Climbing levels roll up and down four columns, each stacked from 310 mm sections, and this part forms the end of a section. The section's walls are 2 mm steel sheet, 200 mm square outside with 4 mm outer corner radii. From the section's axis, the joint to the next section uses four M8 screws on a 170 mm square, with DIN 929 weld nuts 14 mm across flats, centred by a 10.5 mm collar, and 6 mm dowels. Rollers with 0.5 mm of play cross the joint, so the walls must line up. A joint carries about 1,400 N downward. One pattern should serve both ends of every section: 72 a year, used indoors.

Seventy-two alike favour one laser-cut pattern, in 4 mm S235, welded to the walls. The outline is the column's own, 200 mm square with 4 mm corners, so nothing stands out in the rollers' way.

The opening leaves a 12 mm rim along the sides. Its corners are cut off by 32 mm, which leaves broad corner webs for the 10.6 mm screw holes and their nuts. The holes give the nuts' collars 0.1 mm of play; plain 9 mm clearance holes would be 1.5 mm too small for the collars, and the nuts would not seat. At the other end the same holes lie under the screws' 14 mm button heads, which still bear on a ring 1.7 mm wide. The wider holes cost no accuracy, as the dowels line up the joint.

Two 6 mm holes at (90, 64) and (-90, -64) hold the dowels tight. Two of 6.1 mm lie a quarter turn on. The same plate, turned by 90° at the other end, therefore offers easy holes to the dowels below. All four are drilled and reamed after welding, in a jig that lies against the walls, because the walls are what must line up. The thinnest web beside a dowel is 4 mm.

CAD program (CadQuery, mm):

```python
"""Column flange."""

import cadquery as cq

SHEET_T, BEND_R = 2, 2
NUT_HOLE = 10.6  # takes the 10.5 collar of an M8 weld nut; at the other end the screw's head covers it
COLUMN = 200
FLANGE_T, FLANGE_RIM, FLANGE_CORNER = 4, 12, 32
BOLT_SQUARE = 170  # four M8 a joint
DOWEL_D = 6
DOWEL_PLAY = 0.1
DOWELS = ((90, 64), (-90, -64))

opening = (
    cq.Workplane("XY")
    .rect(COLUMN - 2 * FLANGE_RIM, COLUMN - 2 * FLANGE_RIM)
    .extrude(FLANGE_T)
    .edges("|Z")
    .chamfer(FLANGE_CORNER)
)

result = (
    cq.Workplane("XY")
    .rect(COLUMN, COLUMN)
    .extrude(FLANGE_T)
    .edges("|Z")
    .fillet(BEND_R + SHEET_T)
    .cut(opening)
    .faces(">Z")
    .workplane(origin=(0, 0, 0))
    .rect(BOLT_SQUARE, BOLT_SQUARE, forConstruction=True)
    .vertices()
    .hole(NUT_HOLE)
    .faces(">Z")
    .workplane(origin=(0, 0, 0))
    .pushPoints(DOWELS)
    .hole(DOWEL_D)
    .faces(">Z")
    .workplane(origin=(0, 0, 0))
    .pushPoints([(y, -x) for x, y in DOWELS])
    .hole(DOWEL_D + DOWEL_PLAY)
)
```
